Two half-round sheet covers, 2 mm thick and 213 mm in inner radius, meet edge to edge round a robot's waist with a gap of 1.5 mm. Something behind each seam must join them and close the gap.

- One cover has 5 mm holes for M4 × 6 button-head screws, 2.5° from the seam, at heights of 80, 110, 140 and 170 mm above the base's mounting face. The screws go in from outside, and nobody can reach behind to hold a nut.
- The other cover has no holes at its seam.
- The covers start at 56 mm; the turret's disc begins at 194 mm.
- Parts inside reach out to 206 mm radius, and nothing may touch them.
- Load: knocks and handling only.
- Needed: 400 a year, two per robot.

With no access from behind, the screws need threads in the joining piece itself. A strip of steel 4 mm thick gives an M4 screw one diameter of thread, and a 6 mm screw through the 2 mm cover then ends flush inside.

The strip is rolled to the covers' inner radius of 213 mm, so its own inside lies at 209 mm and stays 3 mm clear of the parts within. It spans 5° to each side of the seam, about 18 mm. That puts the four threads in the middle of one side and leaves the other side plain, as a land for spot welds to the cover without holes. Steel DC01 rolls and welds easily.

It runs from 56 to 192 mm high, from the covers' lower edge to just under the disc. A strip that ended 10 mm past the outer screws, at 70 and 180 mm, would leave 14 mm of the gap open below it, and 14 mm between it and the disc. This one leaves only 2 mm open, as clearance under the disc. Laser cutting, rolling and tapping need no special tooling.

The part in build123d (millimetres):

```python
"""Seam strip."""

import math
from collections import namedtuple
from build123d import *

PX = (1, 0, 0)
PY = (0, 1, 0)
PZ = (0, 0, 1)
LEAD = 0.5  # lead-in chamfer
EDGE_BREAK, BREAK_TIP = 0.5, 1  # chamfer on cut edges that a hand meets, and how far beside the edge the mill's point runs
PITCH = {3: 0.5, 4: 0.7, 5: 0.8, 6: 1, 8: 1.25, 10: 1.5, 12: 1.75, 14: 2, 16: 2}
Ream = namedtuple("Ream", "points up d depth")
Tap = namedtuple("Tap", "points up d depth through pitch", defaults=(False, None))
Spot = namedtuple("Spot", "points up d rise")  # spot face or counterbore
Sink = namedtuple("Sink", "points up d depth")  # blind, ending in the drill's point
Countersink = namedtuple("Countersink", "points up d")  # breaks a hole's edge
Pocket = namedtuple("Pocket", "points up length width r rise")
Round = namedtuple("Round", "points up d rise cored", defaults=(0,))  # round face or relief; cored: the opening before it is cut
Seat = namedtuple("Seat", "points up d rise cored", defaults=(0,))  # bored H7, with a lead-in; over 100 across it is finish-milled
Track = namedtuple("Track", "points up d bore r rise")  # a flat ring, milled with corners of radius r
Slit = namedtuple("Slit", "points up width length reach turn", defaults=(0,))  # sawn from the side, to its points
Groove = namedtuple("Groove", "points up d width")  # turned in a bore
Rim = namedtuple("Rim", "points up arcs")  # a face's broken edge: arcs (x, y, radius, from, to) and the straights between them, with the metal on the right


def facing(point, up):
    """The plane at a point whose normal is up."""
    return Plane(point, x_dir=PY if abs(up[0]) == 1 else PX if up[0] == 0 else PZ, z_dir=up)


def polar(r, angle):
    return r * math.cos(math.radians(angle)), r * math.sin(math.radians(angle))


def radial(r, angle, z):
    """A point on a drum, and the way out there."""
    return [(*polar(r, angle), z)], (*polar(1, angle), 0)


DISC_R = 213
SEAM_ANGLE = 2.5
SEAM_Z = (80, 110, 140, 170)
STRIP_T = 4
STRIP_ANGLE = 5
STRIP_Z = (56, 192)  # from the covers' lower edge to 2 mm under the disc
STRIP_TAPS = [Tap(*radial(DISC_R, SEAM_ANGLE, z), 4, STRIP_T, True) for z in SEAM_Z]


def section(outside, bore=(), lead=0):
    """Half the section of a round piece as (radius, z), anticlockwise, with its square outer corners broken."""
    bore = bore or [(0, outside[0][1]), (0, outside[-1][1])]
    start = [(0, outside[0][1])] if bore[0][1] > outside[0][1] else []
    points = [Vector(d / 2, z) for d, z in [*start, *outside, *bore[::-1]]]
    broken = []
    for a, b, c in zip(points[-1:] + points, points, points[1:] + points[:1]):
        before, after = (b - a).normalized(), (c - b).normalized()
        size = min(lead, (b - a).length * 0.3, (c - b).length * 0.3)
        broken += [b - before * size, b + after * size] if lead and b.X and before.cross(after).Z > 0.99 else [b]
    return [(p.X, p.Y) for p in broken]


def turned(outside, bore=(), lead=0, plane=Plane.XY):
    """A solid of revolution from lists of (diameter, z)."""
    with BuildPart() as part:
        with BuildSketch(Plane.XZ):
            Polygon(*section(outside, bore, lead), align=None)
        revolve(axis=Axis.Z)
    return part.solid().moved(plane.location)


def rod(d, start, end, plane=Plane.XY):
    return Solid.make_cylinder(d / 2, end - start, plane.offset(start))


def pitch_of(tap):
    return tap.pitch or PITCH[tap.d]


def rim_edges(rim):
    """A rim's arcs and straights in order; one that turns all round is closed."""
    arcs = [Edge.make_three_point_arc(*[Vector(x, y) + Vector(polar(r, start + (end - start) * (half + k) / 4)) for k in range(3)])
            for x, y, r, start, end in rim.arcs for half in (0, 2)]
    closed = abs(round(sum(end - start for *_, start, end in rim.arcs))) == 360
    edges = []
    for arc, onward in zip(arcs, [arc @ 0 for arc in arcs[1:]] + [arcs[0] @ 0 if closed else arcs[-1] @ 1]):
        edges += [arc] if arc @ 1 == onward else [arc, Edge.make_line(arc @ 1, onward)]
    return edges


def cutter(cut):
    """The room that one machined feature leaves, with its mouth or floor at the origin."""
    if isinstance(cut, Rim):
        edges, depth = rim_edges(cut), BREAK_TIP + EDGE_BREAK
        with BuildPart() as room:
            with BuildSketch(Plane(edges[0] @ 0, x_dir=Vector(PZ).cross(edges[0] % 0), z_dir=edges[0] % 0)):
                Polygon((BREAK_TIP, -depth), (BREAK_TIP + depth + 0.5, 0.5), (BREAK_TIP - depth - 0.5, 0.5), align=None)
            sweep(path=Wire(edges))
        return room.solid()
    if isinstance(cut, Pocket):
        with BuildPart() as room:
            with BuildSketch():
                if 2 * cut.r < min(cut.length, cut.width):
                    RectangleRounded(cut.length, cut.width, cut.r)
                else:
                    SlotOverall(max(cut.length, cut.width), 2 * cut.r, rotation=90 * (cut.width > cut.length))
            extrude(amount=cut.rise + 0.5)
        return room.solid()
    if isinstance(cut, Track):
        with BuildPart() as room:
            add(rod(cut.d, 0, cut.rise + 0.5))
            Hole(cut.bore / 2)
            fillet(room.edges().group_by(Axis.Z)[0], cut.r)
        return room.solid()
    if isinstance(cut, Slit):
        return Solid.make_box(cut.length, cut.reach, cut.width, Plane((-cut.length / 2, -cut.reach, -cut.width / 2))).rotate(Axis.Z, cut.turn)
    if isinstance(cut, Groove):
        return rod(cut.d, 0, cut.width)
    if isinstance(cut, (Spot, Round)):
        return rod(cut.d, 0, cut.rise + 0.5)
    if isinstance(cut, Seat):
        return turned([(cut.d, 0), (cut.d, cut.rise - LEAD), (cut.d + 3 * LEAD, cut.rise + LEAD / 2)])
    if isinstance(cut, Sink):
        return turned([(cut.d / 4, -cut.depth - 0.225 * cut.d), (cut.d, -cut.depth), (cut.d, 0.5)])
    if isinstance(cut, Countersink):
        return turned([(cut.d / 2, -cut.d / 4), (cut.d + 1, 0.5)])
    if isinstance(cut, Tap) and not cut.through:
        core = cut.d - pitch_of(cut)
        return turned([(core, -cut.depth - 2 * pitch_of(cut)), (core, -cut.depth), (cut.d, -cut.depth), (cut.d, 0.5)])
    return rod(cut.d, -cut.depth - 0.5 * (not isinstance(cut, Ream)), 0.5)


def machine(*cuts):
    """Cuts faces, seats and holes into the piece that is being built."""
    for cut in cuts:
        tool = cutter(cut)
        add([tool.moved(facing(point, cut.up).location) for point in cut.points], mode=Mode.SUBTRACT)


def rolled(r, t, z, start, end):
    with BuildPart() as shell:
        with BuildSketch(Plane.XZ.rotated((0, 0, start))):
            with Locations((r, z[0])):
                Rectangle(t, z[1] - z[0], align=Align.MIN)
        revolve(axis=Axis.Z, revolution_arc=end - start)
    return shell.part


with BuildPart() as strip:
    add(rolled(DISC_R - STRIP_T, STRIP_T, STRIP_Z, -STRIP_ANGLE, STRIP_ANGLE))
    machine(*STRIP_TAPS)

result = strip.part
```
